A welding robot's forearm joins a rolling spindle to the bending wrist, and houses the wrist's motor and spur gears. Positions run forward from the spindle's face, in mm.

- Spindle: 80 flange, eight M6 on a 66 circle, one 6 pin midway between two.
- Fixed hub, 78 across, from −74 to −16.
- Bend axis at 371, crossing the roll axis squarely. The wrist is 82 wide and sweeps an 86 radius. Its geared-side bearing, 40 × 52 × 7, starts 50 off the roll axis.
- Gear shafts at 322.5 and 268.5, in 26 bearings; wheels to 86 across.
- Motor at 215.5: 60 square, 50 pilot, four M4 on a 70 circle.
- Five leads come through the spindle.
- Separate covers, one carrying the second wrist bearing, will follow this part's outline.
- Load: 63 N m bending at the spindle.
- Spatter, oil mist; 1,500 a year.

The bending load is small: a tube 98 mm across with 6 mm walls sees 63,000 / 37,600 = 1.7 MPa. Light weight and closed rooms matter more, so it is sand-cast in A356 round cores, heat-treated and milled. The 6 mm wall is there for casting and stiffness.

The tube flares into an open-sided box for the motor. Only one cheek reaches the wrist. The other side stays open, so motor and wrist go in sideways before a cover closes it. The box ends about 93 mm behind the bend axis, clear of the wrist's sweep.

The cheek is 34 mm thick and holds the gear room. The inner seats of both gear shafts, the motor's pilot and a locating bore on the bend axis are cut from the same side, which holds the gear centres. At the rear the tube runs on over the fixed hub, with an 86 mm bore that leaves 4 mm all round, and shields the joint from spatter.

CAD program (CadQuery, mm):

```python
"""Forearm. x runs forward along the roll axis, with the spindle's face at x = 244; y runs along the bend axis, with the cheek on its minus side."""

import math
import cadquery as cq

FOREARM = 615
DRAFT = 1.5
STOCK = 3
LEAD_IN = 0.5
LIGHT = 0.008
DOWEL = (6, 8)
MARK_WIDTH, MARK_DEPTH = 1, 0.6  # witness marks, which are in line when their axis is at zero
DRILL_POINT = 140
PITCH = {2.5: 0.45, 3: 0.5, 4: 0.7, 5: 0.8, 6: 1, 8: 1.25, 10: 1.5}
GASKET_T = 0.5
SMALL_PILOT, SMALL_CIRCLE = 50, 70  # the bend motor's
BEND_STAGES = (1, 22, 84), (1, 25, 83), (1, 17, 80)  # module, pinion, wheel
LEAD_CLIP_REACH = 17
SPINDLE_X = 244
SPINDLE_FLANGE = 80
SPINDLE_CIRCLE = 66
TUBE_R, TUBE_WALL, TUBE_START = 49, 6, 172
BOX_START, BOX_END, BOX_HALF, NOSE_X, NOSE_HALF = 354, 521, 54, 669, 44
SEAM_Y = 44
CHEEK_IN = -45
CHEEK_FLOOR = -58.5
CHEEK_OUT = -79
THROAT_X, THROAT_Y, THROAT_HALF = (320, 400), (-20, 27), 35  # the core between tube and box reaches up under the cover's screws
BEND_MOTOR_Y = -48
BEND_BEARING = (40, 52, 7)
IDLER_BEARING = (10, 26, 8)


def polar(radius, angle, centre=(0, 0)):
    return centre[0] + radius * math.cos(math.radians(angle)), centre[1] + radius * math.sin(math.radians(angle))


def bolt_circle(d, count, first=0, centre=(0, 0)):
    return [polar(d / 2, first + 360 * k / count, centre) for k in range(count)]


def spot(side, level, at=(0, 0)):
    return {"X": (level, *at), "Y": (at[0], level, at[1]), "Z": (*at, level)}[side[-1]]


def on(side, level, at=(0, 0)):
    """A place on a face, with z out of the metal."""
    return cq.Location(cq.Plane(spot(side, level, at), spot(side, 0, (1, 0)), spot(side, int(side[0] + "1"))))


def rounded(corners):
    """The outline of a polygon whose corners (u, v, radius) are rounded."""
    discs = []
    for before, (u, v, r), after in zip([corners[-1], *corners], corners, [*corners[1:], corners[0]]):
        a, b = ((cq.Vector(p[0], p[1]) - cq.Vector(u, v)).normalized() for p in (before, after))
        turn = b.cross(a).z
        centre = cq.Vector(u, v) + (a + b) * (r / abs(turn))
        discs.append((centre.x, centre.y, math.copysign(r, turn)))
    return discs


def oblong(u0, u1, v0, v1, r):
    return rounded([(u0, v0, r), (u1, v0, r), (u1, v1, r), (u0, v1, r)])


def square(side, r, centre=(0, 0)):
    return oblong(centre[0] - side / 2, centre[0] + side / 2, centre[1] - side / 2, centre[1] + side / 2, r)


def both_halves(lower):
    """Corners or discs below v = 0, with their mirror image."""
    return [*lower, *((u, -v, r) for u, v, r in reversed(lower) if v)]


def grown(discs, by):
    return [(u, v, r + by) for u, v, r in discs]


def arcs(discs):
    """Start, middle and end of the arc that each disc gives to its outline."""
    normals = []
    for a, b in zip(discs, [*discs[1:], discs[0]]):
        lean = math.acos(max(-1, min(1, (a[2] - b[2]) / math.dist(a[:2], b[:2]))))
        normals.append(math.degrees(math.atan2(b[1] - a[1], b[0] - a[0]) - lean))
    found = []
    for (u, v, r), start, end in zip(discs, [normals[-1], *normals], normals):
        sweep_angle = (end - start) % 360 if r > 0 else -((start - end) % 360)
        found.append([polar(r, start + sweep_angle * part, (u, v)) for part in (0, 0.5, 1)])
    return found


def outline(axis, level, discs):
    """The wire of an outline, laid across an axis."""
    sketch = cq.Workplane({"X": "YZ", "Y": "XZ", "Z": "XY"}[axis], origin=spot(axis, level))
    if len(discs) == 1:
        u, v, r = discs[0]
        return sketch.moveTo(u, v).circle(r)
    bends = arcs(discs)
    sketch = sketch.moveTo(*bends[0][0])
    for (_, middle, end), after in zip(bends, [*bends[1:], bends[0]]):
        sketch = sketch.threePointArc(middle, end).lineTo(*after[0])
    return sketch.close()


def pad(axis, discs, start, end, draft=DRAFT, edge=0):
    """An outline drawn from start to end along an axis, with draft and a rounded edge at its end."""
    distance = start - end if axis == "Y" else end - start  # the XZ plane faces -y
    boss = outline(axis, start, discs).extrude(distance, taper=draft)
    if edge:
        boss = boss.faces((">" if end > start else "<") + axis).edges().fillet(edge)
    return boss


def slab(axis, discs, low, parting, high, edges=(0, 0), draft=DRAFT):
    """A pad on each side of a parting plane."""
    return pad(axis, discs, parting, low, draft, edges[0]).union(pad(axis, discs, parting, high, draft, edges[1]))


def chamfered(section):
    """The points (radius, z) of a turned section with corners (diameter, z); a third size chamfers that corner."""
    points = []
    for before, (d, z, *size), after in zip([section[-1], *section], section, [*section[1:], section[0]]):
        here = cq.Vector(d / 2, z)
        ends = [here + (cq.Vector(p[0] / 2, p[1]) - here).normalized() * size[0] for p in (before, after)] if size else [here]
        points += [(p.x, p.y) for p in ends]
    return points


def turned(section):
    return cq.Workplane("XZ").polyline(chamfered(section)).close().revolve(360, (0, 0, 0), (0, 1, 0)).val()


def sharp_edges(part, hollow=False, near=lambda p: True):
    """The edges of a casting that are to be rounded, or its hollow ones that are to be filleted."""
    solid = part.val()
    found = []
    for edge in solid.Edges():
        faces = edge.ancestors(solid, "Face").Faces()
        point = edge.positionAt(0.5)
        if len(faces) == 2 and near(point):
            a, b = (face.normalAt(point).normalized() for face in faces)
            if a.dot(b) < 0.995 and solid.isInside(point + (a - b).normalized() * 0.2) == hollow:
                found.append(edge)
    return found


AXIS = [(0, 0)]


def facing(side, level, discs, stock=8):
    """A machined face within an outline."""
    return pad(side[1], discs, level, level + int(side[0] + "1") * stock, 0)


def mark(side, level, at):
    """A witness line between two places."""
    return pad(side[1], [(*end, MARK_WIDTH / 2) for end in at], level, level - int(side[0] + "1") * MARK_DEPTH, 0)


def sunk(side, level, at, section):
    """A turned tool at each of its places on a side."""
    tool = turned(section)
    return cq.Compound.makeCompound([tool.moved(on(side, level, place)) for place in at])


def bore(side, level, at, d, depth, fit=False):
    """Flat-bottomed bores; a fit has a lead-in."""
    mouth = [(d, -LEAD_IN), (d + 2 * LEAD_IN, 0)] if fit else [(d, 0)]
    return sunk(side, level, at, [(0, 0), (0, -depth), (d, -depth), *mouth])


def drilled(side, level, at, d, depth, step=None):
    """Drilled holes; a step (diameter, depth) widens them from the mouth."""
    mouth = [(d, -step[1]), (step[0], -step[1]), (step[0], 0)] if step else [(d, 0)]
    return sunk(side, level, at, [(0, 0), (0, -depth - d / 2 / math.tan(math.radians(DRILL_POINT / 2))), (d, -depth), *mouth])


def reamed(side, level, at, d, depth):
    return drilled(side, level, at, round(d) - 0.2, depth + 1, (d, depth))


def tapped(side, level, at, d, depth):
    pitch = PITCH[d]
    return drilled(side, level, at, round(d - pitch + 0.01, 1), depth + 2 * pitch, (d, depth))


def centres(module, pinion, wheel):
    return module * (pinion + wheel) / 2


BEND_AT = (FOREARM, 0)
SECOND_AT = (FOREARM - centres(*BEND_STAGES[2]), 0)
FIRST_AT = (SECOND_AT[0] - centres(*BEND_STAGES[1]), 0)
BEND_MOTOR_AT = (FIRST_AT[0] - centres(*BEND_STAGES[0]), 0)
CHEEK_CORNERS = [(440, -BOX_HALF, 200), (605, -BOX_HALF, 100), (NOSE_X, -NOSE_HALF, 18)]
CHEEK_SCREWS = [(418, 0), *((x, side * z) for x, z in ((476, 46), (540, 47), (592, 47), (657, 33)) for side in (-1, 1))]
CHEEK_DOWELS, CHEEK_FACE = [(462, 43), (645, -40)], CHEEK_OUT + GASKET_T
GEAR_ROOM = both_halves([(*BEND_MOTOR_AT, 34), (476, -45, -9), (FIRST_AT[0], -0.1, 45.5), (540, -47, -8), (SECOND_AT[0], -0.1, 45), (592, -47, -8), (*BEND_AT, 44)])
COVER_SCREWS = [(x, side * z) for x, z in ((373, 40), (511, 45)) for side in (-1, 1)]
COVER_DOWELS = [(364, -29), (511, 26)]
MOTOR_WINDOW = oblong(382, 502, -41, 41, 12)
LEDGE_SEAT, FOREARM_CLIP_X, FOREARM_EARTH_AT = -15, 392, (404, 29)
LEDGE_SCREWS, SOCKET_PLATE_Y, SOCKET_PLATE_SCREWS = [(FOREARM_CLIP_X, LEAD_CLIP_REACH), FOREARM_EARTH_AT], 37.5, [(374, -15), (374, 15)]
SHAFT_BEARING_Y = CHEEK_FLOOR - 1  # the face toward the gears
BEND_BEARING_Y = CHEEK_IN - 5
BEND_CAP_D = 68
BEND_CAP_GAP = 0.3
BEND_CAP_CIRCLE = 62
BEND_CAP_SCREWS = bolt_circle(BEND_CAP_CIRCLE, 6, 30, BEND_AT)
FOREARM_CUTS = [  # the seats of motor, bearings and spindle
    facing("-Y", CHEEK_FACE, oblong(330, 740, -120, 120, 10)),
    bore("-Y", SHAFT_BEARING_Y - STOCK, [FIRST_AT, SECOND_AT], 40, STOCK),
    bore("-Y", SHAFT_BEARING_Y - STOCK, [BEND_AT], 76, STOCK),
    bore("-Y", SHAFT_BEARING_Y, [FIRST_AT, SECOND_AT], IDLER_BEARING[1] - LIGHT, IDLER_BEARING[2], True),
    bore("-Y", SHAFT_BEARING_Y + IDLER_BEARING[2], [FIRST_AT, SECOND_AT], 21, 0.5),
    bore("-Y", SHAFT_BEARING_Y, [BEND_AT], 48.5, 4, True),  # bored with the shafts' seats; the other side is set up on it
    bore("-Y", CHEEK_FLOOR - 2, [BEND_MOTOR_AT], SMALL_PILOT, 17, True),
    tapped("-Y", CHEEK_OUT, CHEEK_SCREWS, 4, 10),
    reamed("-Y", CHEEK_OUT, CHEEK_DOWELS, 4, 6),
    facing("+Y", SEAM_Y - GASKET_T, oblong(BOX_START, 590, -120, 120, 10), 9),
    facing("+Y", BEND_MOTOR_Y - GASKET_T, square(70, 11, BEND_MOTOR_AT)),
    tapped("+Y", BEND_MOTOR_Y, bolt_circle(SMALL_CIRCLE, 4, 45, BEND_MOTOR_AT), 4, 7.1),
    tapped("+Y", SEAM_Y, COVER_SCREWS, 5, 11),
    reamed("+Y", SEAM_Y, COVER_DOWELS, 4, 6),
    facing("+Y", SOCKET_PLATE_Y, oblong(366, 396, -22, 22, 6), SEAM_Y - SOCKET_PLATE_Y),
    tapped("+Y", SOCKET_PLATE_Y, SOCKET_PLATE_SCREWS, 4, 10),
    bore("+Y", LEDGE_SEAT + STOCK, LEDGE_SCREWS, 16, STOCK),
    bore("+Y", CHEEK_IN + 0.5, [BEND_AT], BEND_CAP_D, CHEEK_IN + 0.5 - BEND_BEARING_Y + BEND_CAP_GAP, True),
    bore("+Y", BEND_BEARING_Y - BEND_CAP_GAP, [BEND_AT], BEND_BEARING[1], BEND_BEARING[2] - BEND_CAP_GAP, True),
    tapped("+Y", BEND_BEARING_Y - BEND_CAP_GAP, BEND_CAP_SCREWS, 3, 5.5),
    facing("-X", TUBE_START, [(0, 0, 110)]),
    bore("-X", TUBE_START, AXIS, 86, SPINDLE_X - TUBE_START - 6),
    bore("-X", SPINDLE_X - 6, AXIS, SPINDLE_FLANGE, 6, True),
    mark("-X", TUBE_START, [(TUBE_WALL - TUBE_R + 1, 0), (-TUBE_R - 1, 0)]),
]
SPINDLE_SCREWS, SPINDLE_DOWEL = bolt_circle(SPINDLE_CIRCLE, 8), polar(SPINDLE_CIRCLE / 2, 22.5)
DEEP_THREADS = [tapped("-X", SPINDLE_X, SPINDLE_SCREWS, 6, 13.5), tapped("+Y", LEDGE_SEAT, LEDGE_SCREWS, 5, 9.3)]
SPINDLE_DOWEL_HOLE = drilled("-X", SPINDLE_X, [SPINDLE_DOWEL], *DOWEL)  # reamed to its floor


def forearm_skin():
    plan = rounded([(255, 2, 2), (410, CHEEK_OUT - STOCK, 20), (690, CHEEK_OUT - STOCK, 2), (690, CHEEK_IN + 0.5, 2), (BOX_END + 1, CHEEK_IN + 0.5, 15),
                    (BOX_END - 1, SEAM_Y + STOCK, 6), (BOX_START + 2, SEAM_Y + STOCK, 6), (BOX_START + 1, 12, 14), (255, 10, 2)])
    flanks = rounded(both_halves([(272, -30, 8), (290, -47, 30), *CHEEK_CORNERS]))
    skin = slab("Y", flanks, -90, 0, 60, draft=1.05).intersect(pad("Z", plan, -60, 60, 0))
    skin = skin.newObject(sharp_edges(skin)).fillet(4)
    skin = skin.union(pad("X", [(0, 0, TUBE_R)], TUBE_START - STOCK, BOX_START + 12, 0))
    skin = skin.newObject(sharp_edges(skin, True, lambda p: p.y < 0)).fillet(4)
    ends = [outline("X", BOX_START - 16, square(93, 46)), outline("X", BOX_START + 4, oblong(-40, 52, -48, 48, 37))]
    return skin.union(cq.Solid.makeLoft([end.val() for end in ends], True))  # the tube flares into the box


def forearm_room():
    """The cored room: the tube, the wedge and the motor's box, open at the rear and at the window."""
    bore_d = 2 * (TUBE_R - TUBE_WALL)
    tube = turned([(0, 130), (74, 130), (74, SPINDLE_X - STOCK, 3), (44, SPINDLE_X - STOCK), (44, SPINDLE_X + 21), (bore_d, SPINDLE_X + 21, 5), (bore_d, 325),
                   (68, 348), (68, 420), (0, 420)])
    room = (
        cq.Workplane(obj=tube.moved(on("+X", 0)))
        .union(pad("X", oblong(*THROAT_Y, -THROAT_HALF, THROAT_HALF, 8), *THROAT_X, 0))
        .union(pad("Y", MOTOR_WINDOW, SEAM_Y + 40, BEND_MOTOR_Y + STOCK, 0, 4))
        .union(slab("Z", rounded([(335, -10, 5), (335, -33, 8), (400, -69, 6), (410, -69, 3.5), (410, -10, 5)]), -36, 0, 36, (2, 2)))
        .cut(slab("Y", rounded([(372, 8, 4), (402, 8, 6), (414, 24, 6), (414, 50, 4), (372, 50, 4)]), LEDGE_SEAT - 15, LEDGE_SEAT - 9, LEDGE_SEAT - 2, (2, 2)))
    )
    for at in LEDGE_SCREWS:  # a ledge with bosses for the clip and the earth screw
        room = room.cut(pad("Y", [(*at, 6.5)], LEDGE_SEAT - 3, LEDGE_SEAT + 2, 5))
    return room


def forearm_casting():
    casting = forearm_skin().cut(pad("Y", grown(GEAR_ROOM, 0.5), CHEEK_OUT - STOCK - 1, CHEEK_FLOOR, edge=2))
    for at, r in ((FIRST_AT, 17), (SECOND_AT, 17), (BEND_AT, 35)):  # bosses round the bearings
        casting = casting.union(pad("Y", [(*at, r)], CHEEK_FLOOR + 1, CHEEK_FLOOR - STOCK, 5))
    return casting.cut(forearm_room())


forearm = forearm_casting()
for tool in [*FOREARM_CUTS, *DEEP_THREADS, SPINDLE_DOWEL_HOLE]:
    forearm = forearm.cut(tool)

result = forearm
```
